- Steel core for the rotor of a two-pole induction motor in a vacuum pump. It carries flux between the stator and a copper cage, and passes the torque to the shaft: 1.6 N m rated, 2.4 N m peak, at 18,000 rpm.
- Shaft: steel seat Ø32.04, ending at a Ø35 shoulder.
- Stator: bore Ø56 and 60 mm long, with 24 slot mouths.
- Cage: 18 round copper bars, Ø5, on a Ø47 circle, parallel to the axis. They are pushed through the core and then brazed to a ring at each end.
- The rotor may run 100 K hotter than the stator and must never touch it.
- Oil mist surrounds it.
- We need 500 a year.

Each point of the rotor's surface passes 24 slot mouths a turn, or 24 × 300 = 7,200 a second. Solid steel would heat up from that ripple, so the core is a 60 mm stack of 0.35 mm sheets, stamped and interlocked.

Bore and outside are ground after the cage is brazed, so brazing can't spoil their fit or run-out. The outside is Ø55.2, a 0.4 mm air gap. A 100 K rise takes 27.6 × 100 × 12×10⁻⁶ = 0.03 mm of it.

The bars lie in closed Ø5.1 holes, which leave the rim smooth and hold the bars against spinning out. Over each bar is a bridge 1.55 mm thick. Bar and bridge together pull about 20 N per mm of length, which bends the 5.1 mm span to 20 × 5.1 / 12 × 6 / 1.55² = 21 MPa.

The Ø32 bore is shrunk on, 0.04 mm tight. As a free ring at rim speed the core carries 7,650 × 52² = 21 MPa, which would open the bore by 0.003 mm, so the grip stays and no key is needed.

The part in CadQuery (millimetres):

```python
"""Motor rotor core."""

import cadquery as cq

CORE_H = 60
STATOR_BORE_R = 28
AIR_GAP = 0.4
MOTOR_SEAT_D = 32
BARS = (23.5, 18, 0)
BAR_HOLE = 5.1

stock = 0

radius, count, first = BARS

core = (
    cq.Workplane("XY")
    .circle(STATOR_BORE_R - AIR_GAP + stock)
    .circle(MOTOR_SEAT_D / 2 - stock)
    .extrude(CORE_H)
)

bars = (
    cq.Workplane("XY")
    .polarArray(radius, first, 360, count)
    .circle(BAR_HOLE / 2)
    .extrude(CORE_H)
)

result = core.cut(bars)
```
